- Drive wheel of a 600 g indoor robot. It carries a bought silicone tyre, 70 in outside diameter and 8 wide.
- Datum: middle of the tyre's width on the axle; x outward, in mm.
- Tyre: relaxed bore 59.2, with a half-round groove of about 1.2 radius round the middle of its bore. It must not creep sideways.
- Shaft: 3 in diameter with a flat 1 from its axis, from x -7 to 1.7. The wheel goes on by hand and must stay on.
- The shaft's collar, 4.6 in diameter, ends at x -7.7 and may serve as a stop.
- A fixed motor clip fills the space inside x -6.6, except for a 5.8 wide slot round the shaft.
- Torque: 0.045 N m lasting, 0.18 N m at stall.
- Needed: two a year.

Two wheels don't pay for a mould, so this one is sintered in PA12. It lies flat in the powder, which keeps the rim round.

The rim is 60.6 mm across and 1.6 mm thick. It stretches the tyre by 0.7 mm on the radius, and a half-round bead of 1.2 mm sits in the tyre's groove and keeps it from creeping. Five slotted spokes, 4.5 mm deep, join the rim to a 19 mm hub.

The bore is made under size and broached to 0.02 mm tight, since a sintered D-bore is too inexact for a press fit. It grips about 7.2 mm of the flat. At stall the loaded half of the flat sees 0.18 / 0.00056 = 320 N over 8 mm², or 40 MPa, near nylon's limit; the lasting torque gives a quarter of that.

A 5 mm nose passes through the clip's slot and stops on the collar, which sets the wheel's position. Its wider round mouth leads onto the shaft.

The part in build123d (millimetres):

```python
"""Wheel."""

from build123d import *

CUT = Mode.SUBTRACT
LIGHT_PRESS = 0.02
BROACHED = 0.04  # a sintered D-bore is drawn that much under size, and comes out about 0.2 smaller still; the broach takes out both
PLAY = 0.2  # printed pieces that push together
LEAD_IN = 0.4
WHEEL_W = 8
TRACK = 141
RIM_R = 30.3
RIM_T = 1.6
RIM_BEAD = 1.2  # half-round; keeps the tyre on
HUB_R, HUB_HOLE_D, HUB_HOLE_R = 9.5, 3.1, 6.35
HUB_BOSS_R, HUB_BOSS_BACK = 4, 6
HUB_NOSE_D = 5  # passes through the motor clip and stops on the output's collar
SPOKES, SPOKE_ANGLE, SPOKE_ROOT, SPOKE_TIP = 5, 20, 8, 5.6
SPOKE_SLOT = (11.5, 26, 2)  # from, to, wide
SPOKE_FACE, SPOKE_DEPTH = 2, 4.5
DRIVE_X = 62.5
D_SHAFT = 3
D_FLAT = 1
COLLAR = (4.6, 0.3)


def span(x, y, mode=Mode.ADD):
    """A rectangle between two limits on each axis, in the sketch being drawn."""
    with Locations((min(x), min(y))):
        Rectangle(abs(x[1] - x[0]), abs(y[1] - y[0]), align=Align.MIN, mode=mode)


def about(middle, half):
    return middle - half, middle + half


def d_section(d, flat, angle=90):
    """A round with one flat, which faces the given angle."""
    with BuildSketch() as section:
        Circle(d / 2)
        with PolarLocations(flat + d / 2, 1, angle):
            Rectangle(d, d, mode=CUT)
    return section.sketch


nose, tight = DRIVE_X + COLLAR[1] - TRACK / 2, LIGHT_PRESS + BROACHED
with BuildPart() as wheel:
    with BuildSketch(Plane.YZ.offset(SPOKE_FACE)):
        Circle(HUB_R)
        with PolarLocations(0, SPOKES, SPOKE_ANGLE):
            Polygon((0, -SPOKE_ROOT / 2), (RIM_R - 1, -SPOKE_TIP / 2), (RIM_R - 1, SPOKE_TIP / 2), (0, SPOKE_ROOT / 2), align=None)
        with PolarLocations(sum(SPOKE_SLOT[:2]) / 2, SPOKES, SPOKE_ANGLE):
            SlotOverall(SPOKE_SLOT[1] - SPOKE_SLOT[0], SPOKE_SLOT[2], mode=CUT)
        with PolarLocations(HUB_HOLE_R, 2):
            Circle(HUB_HOLE_D / 2, mode=CUT)
    extrude(amount=-SPOKE_DEPTH)
    with BuildSketch():
        span(about(0, WHEEL_W / 2), (RIM_R - RIM_T, RIM_R))
        with Locations((0, RIM_R)):
            Circle(RIM_BEAD)
        span((-HUB_BOSS_BACK, 0), (0, HUB_BOSS_R))
        span((nose, 0), (0, HUB_NOSE_D / 2))
    revolve(axis=Axis.X)
    # D-bore, pressed on the 3 mm D-shaft by hand; a round pilot in the nose leads into it
    extrude(Plane.YZ * d_section(D_SHAFT - tight, D_FLAT - tight / 2), HUB_BOSS_BACK, both=True, mode=CUT)
    with BuildSketch():
        Polygon((nose, 0), (LEAD_IN + 1 - HUB_BOSS_BACK, 0), (-HUB_BOSS_BACK, (D_SHAFT + PLAY) / 2), (nose, D_SHAFT / 2 + PLAY), align=None)
    revolve(axis=Axis.X, mode=CUT)

result = wheel.part
```
